This is the beam that carries a prosthetic foot's load to the leg. Datum: the base of a 42 mm titanium dome, on the leg's axis.

- The dome's anchor goes into your part: a 30 mm shank with a small front lug, tapering to a 21 mm ball, about 60 mm deep, with a sloping end flat and 6 mm cross holes 34, 42 and 50 mm down.
- A toe spring, 44 × 4 mm, is clamped against your underside 80.3 mm down, by M4 inserts (5 mm across, 8 long) 80 and 93 mm ahead. It must not bend tighter than 33 mm radius; the toes bend up by as much as 30 degrees, 137 mm ahead.
- A heel cushion bears from 18 mm ahead to 45 behind, on a slope rising 13 degrees to the rear, 64 mm down at the axis.
- The shell's lip holds your tail 44 mm down, 36 to 45 mm behind.

The shell's arched roof is 66, 55 and 29 mm down at 137, 106 and 72 mm ahead. Your part goes in toe first through the shell's oval ankle opening, 51 mm wide and 79 mm long. Load: 1,350 N, 134 mm ahead or 30 mm behind. Sections up to 6.5 mm. 3,000 yearly.

The worst moment is 1,350 × 0.134 = 181 N m, and no section may pass 6.5 mm, so a solid block is out. I mould a ribbed I-beam in PA6-GF30 straight round the anchor. The nylon fills the cross holes and locks it.

The column matches the dome at 42 mm, which leaves a wall of about 6.2 mm round the shank. The lower flange runs on under the anchor, 4 mm thick, because it carries the tension at push-off. Flanges are about 5 mm, thinner at the tail, and the web is 2.8 mm.

The underside is flat at the clamp, then rises on an 85 mm radius through 23 degrees. The toe spring wraps that curve, well above its 33 mm limit; its bend just past the nose's edge is to be tested. The nose is thin, to stay under the roof, and is cored by five slots.

Bosses 10 mm across take the inserts. The tail ends in a level ledge, so the shell's lip cannot ride off it.

The model, in FreeCAD:

```python
"""Keel."""

import math
import FreeCAD as App
import Part
from FreeCAD import Vector

X, Y, Z = Vector(1, 0, 0), Vector(0, 1, 0), Vector(0, 0, 1)

HEEL_HEIGHT = 10
BUILD_HEIGHT = 88.3  # from the heel's underside to the base of the dome
RIM_Z = 96
DOME_D, DOME_LAND = 42, 0.5
STEM_D, STEM_L, STEM_END_R, STEM_LAND, STEM_ROOT_R, STEM_BLEND_R = 29.5, 63, 10.5, 1, 1.5, 10
BELLY_D, BELLY_ZS = 34.5, (-11, -17, -22)  # the belly as turned: where it starts to swell, is full, and starts to taper
SHANK_D, LUG_R, LUG_Y = 30, 12, -5.5  # it is milled back to leave the column its full wall, but for a lug that cores the root of the keel's upper flange
END_T, END_D, END_EDGE_R, END_FLANK = 4, 16.5, 5.5, 30  # a round-edged flat on the ball follows the keel's lower flange, which passes under it END_T thick
LOCK_D, LOCK_ZS = 6, (-34, -42, -50)  # solid pins of nylon run through cross holes, and lock it against twist and pull
DOME_Z = HEEL_HEIGHT + BUILD_HEIGHT  # pyramid and keel have their origin here; the anchor's heights and the next one count from it
STEM_BALL_Z = STEM_END_R - STEM_L
BELT_Z = 14
PLY_T = 2
SCREW_YS = (-93, -80)
SCREW_HOLE = 4.5
INSERT_D, INSERT_L, INSERT_WELL, BOSS_D = 5, 8, 1, 10  # heat-set insert M4 x 8, drawn at the size of its catalogue hole, which is deeper by a well for the melt
KEEL_W, KEEL_EDGE_R, COLUMN_ROOT_R = 43, 1.5, 5
NOSE_W, TAIL_W = 42.5, 50  # at the level of the pad, so that the lower flange keeps its width as it rises
FLANK_LEAN = 10  # the flanks lean in, so that the keel passes the ankle opening and swings under the instep
PAD_Z, DECK_Z = BELT_Z + 2 * PLY_T, 87
NOSE_Y, NOSE_H, TAIL_Y, TAIL_Z, TAIL_H = -143, 3.5, 45, 45, 9
ROCKER_Y, RAMP_Y, RAMP_R = -125, -72, 4  # the flat pad for the belting lies between them, and backs the whole clamp plate
END_R, BEND_R, LEDGE_R = 2, 30, 4
ROCKER_R, ROCKER_RISE = 85, 23  # the rocker spreads the load over the ball pad, and backs the belting through push-off, so that it does not fold over the nose's edge
NOSE_Z = PAD_Z + (ROCKER_Y - NOSE_Y) * math.tan(math.radians(ROCKER_RISE))
LEDGE_Y, LEDGE_Z = 33, TAIL_Z + TAIL_H  # the tail ends in a level ledge, on which the heel lip cannot ride off
KEEL_TOP = [(NOSE_Y, NOSE_Z + NOSE_H, END_R), (-121, 31.5, BEND_R), (-92, 45, BEND_R), (-14, DECK_Z, END_R), (2, DECK_Z, END_R), (LEDGE_Y, LEDGE_Z, LEDGE_R), (TAIL_Y, LEDGE_Z, END_R)]
KEEL_BOTTOM = [(TAIL_Y, TAIL_Z, END_R), (RAMP_Y, PAD_Z, RAMP_R), (ROCKER_Y, PAD_Z, ROCKER_R), (NOSE_Y, NOSE_Z, END_R)]
NOSE_CORNER, TAIL_CORNER, END_LAP = 16, 24, 1
FLANGE_T, WEB_T, RIB_T, POCKET_R, POCKET_FLOOR_R, POCKET_DRAFT = 4.8, 2.8, 1.8, 1, 0.6, 0.6
LOWER_FLANGE = [(RAMP_Y, FLANGE_T), (-10, FLANGE_T), (2, 5.2), (17, 4.5), (41, 3)]  # y, thickness; it swells under the anchor
TOP_FLANGE_TS, LEDGE_T = (5, 5, 5.4, 6), 3  # the upper flange, measured upright, at the corners of its line and under the ledge
POCKET_Y = -117.5  # the pockets end here; ahead of them the nose is cored from above, and stands on ribs
SLOTS, SLOT_W, SLOT_H, SLOT_PITCH, SLOT_YS, SLOT_FLOOR_T = 5, 3.6, 20, 6.7, (-137, -119.5), 4.5
RIB_YS = (-107, *SCREW_YS, RAMP_Y + 3, -52, -35)
WAIST_Z, FOOT_T = -25, 3.9  # from so far under the dome the column tapers with the anchor, to this wall round its ball
RAMP_SLOPE = (TAIL_Z - PAD_Z) / (TAIL_Y - RAMP_Y)
RAMP = App.Placement(Vector(0, RAMP_Y, PAD_Z), App.Rotation(X, math.degrees(math.atan(RAMP_SLOPE))))  # the lower flange passes unbroken under the anchor
END_DROP = RAMP.inverse().multVec(Vector(0, 0, DOME_Z + STEM_BALL_Z)).z - END_T
END_DIR = RAMP.Rotation.multVec(Z)  # axis of the anchor's flat, in the pyramid's own frame
END_POINT = Vector(0, 0, STEM_BALL_Z) - END_DIR * END_DROP


def ramp_z(y):
    """Height of the keel's sloping underside."""
    return PAD_Z + (y - RAMP_Y) * RAMP_SLOPE


def rounded(corners, origin, u_dir, v_dir, by=0):
    """A flat outline through (u, v, radius) corners; a counterclockwise one can be made larger all round."""
    bends = []
    for i, (u, v, radius) in enumerate(corners):
        before, after = corners[i - 1], corners[(i + 1) % len(corners)]
        along = Vector(u - before[0], v - before[1], 0).normalize()
        onward = Vector(after[0] - u, after[1] - v, 0).normalize()
        turn = math.atan2(along.cross(onward).z, along.dot(onward))
        half, side = abs(turn) / 2, math.copysign(1, turn)
        inward = (onward - along).normalize()
        corner = Vector(u, v, 0) - inward * (side * by / math.cos(half))
        r = radius + side * by if radius else 0
        points = (
            corner - along * (r * math.tan(half)),
            corner + inward * (r / math.cos(half) - r),
            corner + onward * (r * math.tan(half)),
        )
        bends.append([origin + u_dir * p.x + v_dir * p.y for p in points])
    edges = []
    for i, (start, middle, end) in enumerate(bends):
        edges.append(Part.LineSegment(bends[i - 1][2], start).toShape())
        if corners[i][2]:
            edges.append(Part.Arc(start, middle, end).toShape())
    return Part.Wire(edges)


def above(plane, height=0):
    """A block of all that lies higher than so much over a plane."""
    block = Part.makeBox(4 * RIM_Z, 4 * RIM_Z, 2 * RIM_Z, Vector(-2 * RIM_Z, -2 * RIM_Z, height))
    return block.transformed(plane.toMatrix())


def is_sharp(solid, edge):
    """Whether the two faces of an edge meet at an angle."""
    middle = edge.valueAt((edge.FirstParameter + edge.LastParameter) / 2)
    normals = [face.normalAt(*face.Surface.parameter(middle)) for face in solid.Faces if any(edge.isSame(other) for other in face.Edges)]
    return normals[0].getAngle(normals[-1]) > math.radians(1)


def beam_shape():
    """What lies within the side outline and the keel's leaning flanks."""
    lean = math.tan(math.radians(FLANK_LEAN))
    front_y = NOSE_Y - END_LAP - lean * NOSE_H
    back_y = TAIL_Y + END_LAP + lean * (LEDGE_Z - PAD_Z)
    plan = [(-NOSE_W / 2, front_y, NOSE_CORNER), (NOSE_W / 2, front_y, NOSE_CORNER), (TAIL_W / 2, back_y, TAIL_CORNER), (-TAIL_W / 2, back_y, TAIL_CORNER)]
    levels = (PAD_Z - 2 * PLY_T - 1, DECK_Z + 1)
    flanks = Part.makeLoft([rounded(plan, Vector(0, 0, z), X, Y, lean * (PAD_Z - z)) for z in levels], True, True)
    side = Part.Face(rounded(KEEL_TOP + KEEL_BOTTOM, Vector(-KEEL_W, 0, 0), Y, Z)).extrude(Vector(2 * KEEL_W, 0, 0))
    return flanks.common(side)


def tapered_to_ball(corners, ball_r):
    """Corners of half an outline from the top down through (radius, z, blend) corners, and on a tangent to a ball round the anchor's end."""
    r, z, _ = corners[-1]
    lean = math.atan2(r, z - STEM_BALL_Z) - math.asin(ball_r / math.hypot(r, z - STEM_BALL_Z))
    tip_z, nose_r = STEM_BALL_Z - ball_r, ball_r - STEM_LAND / 2
    return [(0, corners[0][1], 0), *corners, (ball_r * math.tan(math.pi / 4 - lean / 2), tip_z, nose_r), (0, tip_z, 0)]


def column():
    """The keel's column round the anchor, from the dome down into the lower flange."""
    waist = DOME_D / 2 - WAIST_Z * math.tan(math.radians(POCKET_DRAFT))
    half = tapered_to_ball([(DOME_D / 2, 0, 0), (waist, WAIST_Z, STEM_BLEND_R)], STEM_END_R + FOOT_T)
    shape = Part.Face(rounded(half, Vector(0, 0, DOME_Z), X, Z)).revolve(Vector(0, 0, 0), Z, 360)
    return shape.common(above(RAMP, FLANGE_T / 2))


def anchor_plan():
    """The anchor seen along its axis: the round shank, drawn out in front to the lug."""
    lean = math.asin((SHANK_D / 2 - LUG_R) / -LUG_Y)
    side = Vector(math.cos(lean), -math.sin(lean), 0)
    shank, lug = side * (SHANK_D / 2), Vector(0, LUG_Y, 0) + side * LUG_R
    shank_left, lug_left = Vector(-shank.x, shank.y, 0), Vector(-lug.x, lug.y, 0)
    return Part.Face(Part.Wire([
        Part.Arc(shank, Vector(0, SHANK_D / 2, 0), shank_left).toShape(),
        Part.LineSegment(shank_left, lug_left).toShape(),
        Part.Arc(lug_left, Vector(0, LUG_Y - LUG_R, 0), lug).toShape(),
        Part.LineSegment(lug, shank).toShape(),
    ]))


def make_anchor():
    """The pyramid's anchor, with the land of the dome on top."""
    swell = [(d / 2, z, STEM_BLEND_R) for d, z in zip((STEM_D, BELLY_D, BELLY_D), BELLY_ZS)]
    land = [(DOME_D / 2, DOME_LAND, 0), (DOME_D / 2, 0, 0)]
    turned = tapered_to_ball([*land, (STEM_D / 2, 0, STEM_ROOT_R), *swell], STEM_END_R)
    anchor = Part.Face(rounded(turned, Vector(0, 0, 0), X, Z)).revolve(Vector(0, 0, 0), Z, 360)
    # The belly is cut back to the shank at both sides and behind
    ring = Part.makeCylinder(DOME_D / 2, STEM_L, Vector(0, 0, -2 * STEM_ROOT_R - STEM_L))
    anchor = anchor.cut(ring.cut(anchor_plan().extrude(Vector(0, 0, -2 * STEM_L))))
    # The sloping flat on the anchor's end
    flat = [(0, 0, 0), (END_D / 2, 0, END_EDGE_R), (END_D / 2 + DOME_Z * math.tan(math.radians(END_FLANK)), DOME_Z, 0), (0, DOME_Z, 0)]
    anchor = anchor.common(Part.Face(rounded(flat, END_POINT, X, END_DIR)).revolve(END_POINT, END_DIR, 360))
    # Cross holes
    for z in LOCK_ZS:
        anchor = anchor.cut(Part.makeCylinder(LOCK_D / 2, DOME_D, Vector(-DOME_D / 2, 0, z), X))
    return anchor


def height_at(line, y, near):
    """Height at y of that stretch of a (y, z) line, drawn out if need be, which passes another y near it."""
    for (y0, z0), (y1, z1) in zip(line, line[1:]):
        if y0 <= near <= y1:
            return z0 + (y - y0) * (z1 - z0) / (y1 - y0)


def pocket_outline(upper, lower, front, back):
    """Corners of one pocket between two lines and two ribs; those that point outwards are round."""
    first, last = front + POCKET_R, back - POCKET_R
    corners = [
        (front, height_at(lower, front, first)),
        *[(y, z) for y, z in lower if first < y < last],
        (back, height_at(lower, back, last)),
        (back, height_at(upper, back, last)),
        *[(y, z) for y, z in upper[::-1] if first < y < last],
        (front, height_at(upper, front, first)),
    ]
    outline = []
    for i, (y, z) in enumerate(corners):
        before, after = corners[i - 1], corners[(i + 1) % len(corners)]
        convex = (y - before[0]) * (after[1] - z) > (z - before[1]) * (after[0] - y)
        outline.append((y, z, POCKET_R if convex else 0))
    return outline


def keel_pockets():
    """The pockets on the +x side, between flanges and ribs, round the column and the screw bosses."""
    upper = [(y, z - depth) for (y, z, _), depth in zip(KEEL_TOP[1:], TOP_FLANGE_TS)]
    upper += [(y, LEDGE_Z - LEDGE_T) for y in (LEDGE_Y - LEDGE_T / 2, LOWER_FLANGE[-1][0])]
    lower = [(KEEL_TOP[1][0], PAD_Z + FLANGE_T), *((y, ramp_z(y) + thickness) for y, thickness in LOWER_FLANGE)]
    fronts = [POCKET_Y] + [y + RIB_T / 2 for y in RIB_YS]
    backs = [y - RIB_T / 2 for y in RIB_YS] + [LOWER_FLANGE[-1][0]]
    mouth_x, floor_x = KEEL_W / 2 + 2, WEB_T / 2
    draft = (mouth_x - floor_x) * math.tan(math.radians(POCKET_DRAFT))
    pockets = []
    for front, back in zip(fronts, backs):
        outline = pocket_outline(upper, lower, front, back)
        mouth = rounded(outline, Vector(mouth_x, 0, 0), Y, Z)
        floor = rounded(outline, Vector(floor_x, 0, 0), Y, Z, -draft)
        pocket = Part.makeLoft([mouth, floor], True, True)
        pocket = pocket.makeFillet(POCKET_FLOOR_R, [e for e in pocket.Edges if e.CenterOfMass.x < WEB_T])
        for y in SCREW_YS:
            pocket = pocket.cut(Part.makeCylinder(BOSS_D / 2, RIM_Z, Vector(0, y, 0)))
        pockets += pocket.Solids
    return pockets


def slot_outline(x, z, r):
    """A slot along the keel, with round ends."""
    front, back = SLOT_YS[0] + SLOT_W / 2, SLOT_YS[1] - SLOT_W / 2
    return Part.Wire([
        Part.LineSegment(Vector(x + r, front, z), Vector(x + r, back, z)).toShape(),
        Part.Arc(Vector(x + r, back, z), Vector(x, back + r, z), Vector(x - r, back, z)).toShape(),
        Part.LineSegment(Vector(x - r, back, z), Vector(x - r, front, z)).toShape(),
        Part.Arc(Vector(x - r, front, z), Vector(x, front - r, z), Vector(x + r, front, z)).toShape(),
    ])


def nose_slots():
    """The slots that core the nose, down to a floor that rises with the rocker."""
    back = SLOT_YS[1]
    rise = math.degrees(math.atan((NOSE_Z - PAD_Z) / (back - NOSE_Y)))
    floor = App.Placement(Vector(0, back, PAD_Z + SLOT_FLOOR_T), App.Rotation(X, -rise))
    top_r = SLOT_W / 2 + SLOT_H * math.tan(math.radians(POCKET_DRAFT))
    slots = []
    for i in range(SLOTS):
        x = (i - (SLOTS - 1) / 2) * SLOT_PITCH
        slot = Part.makeLoft([slot_outline(x, PAD_Z, SLOT_W / 2), slot_outline(x, PAD_Z + SLOT_H, top_r)], True, True)
        slots += slot.common(above(floor)).Solids
    return Part.makeCompound(slots)


def keel_body():
    """Beam and column, without their holes."""
    pockets = keel_pockets()
    body = beam_shape()
    body = body.makeFillet(KEEL_EDGE_R, [edge for edge in body.Edges if is_sharp(body, edge)])
    body = body.cut(Part.makeCompound(pockets + [pocket.mirror(Vector(0, 0, 0), X) for pocket in pockets]))
    body = body.fuse(column())
    # The column's root in front, on the upper flange and down its flanks
    root = [e for e in body.Edges if e.CenterOfMass.y < -DOME_D / 4 and e.CenterOfMass.z > DECK_Z - FLANGE_T - KEEL_EDGE_R]
    body = body.makeFillet(COLUMN_ROOT_R, root)
    return body.cut(nose_slots())


def keel_pins():
    """The seats of the threaded inserts, cored right through."""
    pins = []
    length = 4 * INSERT_L
    top_r = SCREW_HOLE / 2 - length * math.tan(math.radians(POCKET_DRAFT))
    for y in SCREW_YS:
        seat = Part.makeCylinder(INSERT_D / 2, 2 * (INSERT_L + INSERT_WELL), Vector(0, y, PAD_Z - INSERT_L - INSERT_WELL))
        pins.append(seat.fuse(Part.makeCone(SCREW_HOLE / 2, top_r, length, Vector(0, y, PAD_Z + INSERT_L))))
    return pins


def make_keel():
    keel = keel_body()
    for pin in keel_pins():
        keel = keel.cut(pin)
    keel = keel.translated(Vector(0, 0, -DOME_Z))
    # The pyramid's anchor stands in the mould
    return keel.cut(make_anchor())


result = make_keel()
Part.show(result)
```
